The steered front wheels of a model crawler pivot at two points each, above and below the axle. At each pivot a 2 mm screw is driven into the wheel carrier's ear, which is glass-filled nylon too, and the axle's yoke has to turn freely round it. Measure from the ear's outer face: the yoke, in glass-filled nylon, lies from 0.25 to 2.75 mm and has a 3.2 mm hole. The screw's head is 3.8 mm across and must clamp hard without gripping the yoke. Motion is 41° each way, in grit and without regular oiling. A jammed wheel pushes the pivot sideways with 80 N; a landing loads it along its axis with 40 N. 12,000 a year are needed.

The screw must be tight while the yoke stays loose, so a hard sleeve has to take the clamping. I turn it from brass bar, which runs on nylon without oil and doesn't rust. The glass in the yoke's nylon, and the grit, will slowly wear the brass, so a bush is replaced when its pivot grows slack. The barrel is 2.9 mm long. The yoke's far face is at 2.75 mm, which leaves 0.15 mm free under the flange as long as the barrel's foot doesn't sink into the ear. That foot is a ring of only 2.9 mm², so a clamping force of 200 N already puts 70 MPa on the ear's nylon. Set the driver's torque on trial ears, so that the screw holds and the yoke still turns freely.

The barrel is 3.0 mm in the 3.2 mm hole, loose enough to pass grit, with a 2.05 mm bore for the screw. Sideways, 80 N over 3 × 2.5 mm is about 11 MPa on the nylon. The flange is 4.4 mm across and 0.5 mm thick. It takes the landing on a ring of 7.2 mm², under 6 MPa. A small chamfer leads the barrel into the yoke.

The model, in build123d:

```python
"""Kingpin bush."""

import math
from build123d import *

BALL_BORE = 2.05
BUSH_D = 3
BUSH_LENGTH = 2.9
BUSH_FLANGE = 0.5


def rounded_path(corners):
    """For each corner of a closed outline: where its arc starts, its middle, its end and its centre."""
    arcs = []
    for before, here, after in zip(corners[-1:] + corners[:-1], corners, corners[1:] + corners[:1]):
        p, radius = Vector(*here[:2]), here[2] if len(here) > 2 else 0
        a, b = (Vector(*before[:2]) - p).normalized(), (Vector(*after[:2]) - p).normalized()
        half, inward = math.acos(max(-1, min(1, a.dot(b)))) / 2, (a + b).normalized() if radius else a
        centre = p + inward * (radius / math.sin(half))
        arcs.append((p + a * (radius / math.tan(half)), centre - inward * radius, p + b * (radius / math.tan(half)), centre))
    return arcs


def outline(corners):
    """A face from corners (x, y) or (x, y, radius)."""
    arcs, edges = rounded_path(list(corners)), []
    for (start, middle, end, _), (following, *_) in zip(arcs, arcs[1:] + arcs[:1]):
        if (end - start).length > 1e-6:
            edges.append(Edge.make_three_point_arc(start, middle, end))
        edges.append(Edge.make_line(end, following))
    face = Face(Wire(edges))
    return face if face.normal_at().Z > 0 else -face


def turned(profile, on=Plane.XY, mode=Mode.ADD, arc=360):
    """Revolves corners (r, z) or (r, z, radius) about a plane's z axis."""
    section = Plane(on.origin, on.x_dir, -on.y_dir) * outline(profile)
    return revolve(section, Axis(on.origin, on.z_dir), arc, mode=mode)


with BuildPart() as bush:
    turned([(BALL_BORE / 2, 0), (BUSH_D / 2 - 0.1, 0), (BUSH_D / 2, 0.2), (BUSH_D / 2, BUSH_LENGTH), (2.2, BUSH_LENGTH), (2.2, BUSH_LENGTH + BUSH_FLANGE), (BALL_BORE / 2, BUSH_LENGTH + BUSH_FLANGE)])

result = bush.part
```
